The left shoulder servo of a humanoid robot, 12 N m at peak, needs a wall that also ties the chest's front and rear frames together. From the shoulder axis, the servo's flange, 79 mm from the robot's middle, has M2.5 threads 25 mm ahead and behind, at 0, 25 and 51 mm down, and its housing stands 2.4 mm proud within 21.5 mm of the centre line, down to 57 mm; the frames lie 99 mm ahead and 55 mm behind, with holes 66.8 mm from the middle every 22 mm from 27.5 mm up to 60.5 mm down. A shelf flange, also at 79 mm, has M2.5 threads 77 mm down, 80 mm ahead and 10 mm behind; two thin covers lie flat on the outside and meet in line with the axis. The front one has screw holes 45 mm ahead and 7 mm up, 42 mm ahead and 37 mm down, and 53 and 20 mm ahead at 77 mm down; the rear one has them 38 mm behind and 7 mm up, and 36 mm behind and 77 mm down. A level slot of 24 x 6 mm goes through the covers, its middle 7 mm behind and 62.5 mm down. In a backward fall a rubber block presses on the rear frame with about 3 kN, 54 to 74 mm from the middle and 4 to 56 mm down. Yearly need: 20.

A channel gives the servo a flat seat and each frame a flange. It is 2.5 mm aluminium 5052-H32, laser-cut and folded, 116 mm high, with 21.5 mm flanges tapped M2.5 for the frames.

A round-topped opening, 0.3 mm larger all round, lets the servo's proud housing sink in, flush with the outside. The covers lie there, so the six servo screws and two shelf screws are countersunk. The torque puts about 70 N on the farthest servo screw. Six M2.5 threads hold the covers, whose slot goes on through the wall.

A 30 x 78 mm window lightens the front half.

The weak spot is the backward fall: the block presses on the rear flange, inboard of the wall, and bends it. 3 kN, 15 mm inboard of the wall, is 45 N m: even over the full 116 mm of height that is about 370 MPa at the fold, and 5052-H32 yields at 193. A 2 mm rear frame is too thin to relieve it, and would leave the wall bent after such a fall. So the rear frame's designer is asked for 6 mm, in 6061-T6, with M2.5 x 10 screws into the flange, the trunk's floor and the top plate; the wall keeps its shape. The frame grows to the rear and weighs about 240 g more. The computer on its back needs standoffs 4 mm longer, and the switch bracket there must be 4 mm shallower, on screws 4 mm longer. The rubber block must be 4 mm shorter, 41 mm instead of 45; that stiffens it and adds about 5% to its force, which makes 47 N m.

Even over the block's 52 mm of height alone, such a frame carries the 47 N m across to the walls at about 151 MPa, of its 276. The wall bends along with it. Held by the servo screws 29 mm from the fold, its stiffness is as 4 x 2.5³/29 to the frame's 6³/64, so it takes at most 39%: 18 N m, or about 152 MPa over the full height, below its 193. That takes at least 91 mm of the height: over the block's 52 mm alone it would be about 340 MPa, and the wall would stay bent. The fall still has to be tested. If it bends the wall, the frame must be 8 mm: the wall then takes 21% of 48 N m, about 190 MPa even over the 52 mm.

The model, in CadQuery:

```python
"""Side wall left.

Origin on the floor in the robot's middle: x to its left, y to its rear, z up. The shoulder axis is at y = 20, z = 701.
"""

import cadquery as cq

WALL = 2.5
M25, M25_CLEAR = 2.5, 2.7
SUNK_D = 5.6  # ISO 10642 M2.5 head
SHOULDER_Y = 20
SHOULDER_Z = 701
LEG_CAP_R = 21.5
LEG_CAP_TAIL = 57
LEG_ROW_X, LEG_ROW_Y = (0, 25, 51), 25
WALL_X, WALL_Z, WALL_FLANGE = 79, (620, 736), 19  # inner face
FRONT_Y, REAR_Y = -79, 75
FRAME_SCREW_X, FRAME_SCREW_Z = 66.8, (728.5, 706.5, 684.5, 662.5, 640.5)
SHELF_SCREW_Z, SHELF_SCREW_Y = 624, (-60, 30)
CHEST_SIDE_SCREWS = ((-25, 708), (-22, 664), (-33, SHELF_SCREW_Z), (0, SHELF_SCREW_Z))
BACK_SIDE_SCREWS = ((58, 708), (56, SHELF_SCREW_Z))
WALL_SPARES = [(y, 731) for y in (-34, -6, 22, 50)]
SIDE_SLOT = ((SHOULDER_Y + 7, 638.5), 24, 6)

LEG_ROWS = [(x, s * LEG_ROW_Y) for x in LEG_ROW_X for s in (1, -1)]


def leg_cap(face, play=0.0):
    """The leg cap's outline, tail down, cut as deep as the wall."""
    r, tail = LEG_CAP_R + play, LEG_CAP_TAIL + play
    return (
        face.center(SHOULDER_Y, SHOULDER_Z)
        .moveTo(r, 0)
        .threePointArc((0, r), (-r, 0))
        .lineTo(-r, -tail)
        .lineTo(r, -tail)
        .close()
        .extrude(-WALL)
        .edges("|X and <Z")
        .fillet(3 + play)
    )


def window(face, x0, x1, y0, y1, r):
    return (
        face.center((x0 + x1) / 2, (y0 + y1) / 2)
        .rect(x1 - x0, y1 - y0)
        .extrude(-WALL)
        .edges("|X")
        .fillet(r)
    )


def make_side_wall_left():
    out, edge = WALL_X + WALL, WALL_X - WALL_FLANGE
    width, height = REAR_Y - FRONT_Y, WALL_Z[1] - WALL_Z[0]

    # folded sheet, open towards the robot's middle
    inside = (
        cq.Workplane("XY", origin=(edge, FRONT_Y + WALL, WALL_Z[0]))
        .box(WALL_X - edge, width - 2 * WALL, height, centered=False)
        .edges("|Z and >X")
        .fillet(WALL)
    )
    wall = (
        cq.Workplane("XY", origin=(edge, FRONT_Y, WALL_Z[0]))
        .box(out - edge, width, height, centered=False)
        .edges("|Z and >X")
        .fillet(2 * WALL)
        .cut(inside)
    )

    # openings in the side
    face = cq.Workplane("YZ", origin=(out, 0, 0))
    slot = face.pushPoints([SIDE_SLOT[0]]).slot2D(*SIDE_SLOT[1:]).extrude(-WALL)
    wall = wall.cut(leg_cap(face, 0.3)).cut(slot).cut(window(face, -64, -34, 644, 722, 8))

    # screws
    sunk = [(SHOULDER_Y + y, SHOULDER_Z - x) for x, y in LEG_ROWS] + [(y, SHELF_SCREW_Z) for y in SHELF_SCREW_Y]
    return (
        wall.copyWorkplane(face)
        .pushPoints(CHEST_SIDE_SCREWS + BACK_SIDE_SCREWS)
        .hole(M25)
        .copyWorkplane(face)
        .pushPoints(WALL_SPARES)
        .hole(M25_CLEAR)
        .copyWorkplane(face)
        .pushPoints(sunk)
        .cskHole(M25_CLEAR, SUNK_D, 90)
        .copyWorkplane(cq.Workplane("XZ", origin=(0, FRONT_Y, 0)))
        .pushPoints([(FRAME_SCREW_X, z) for z in FRAME_SCREW_Z])
        .hole(M25)
    )


result = make_side_wall_left()
```
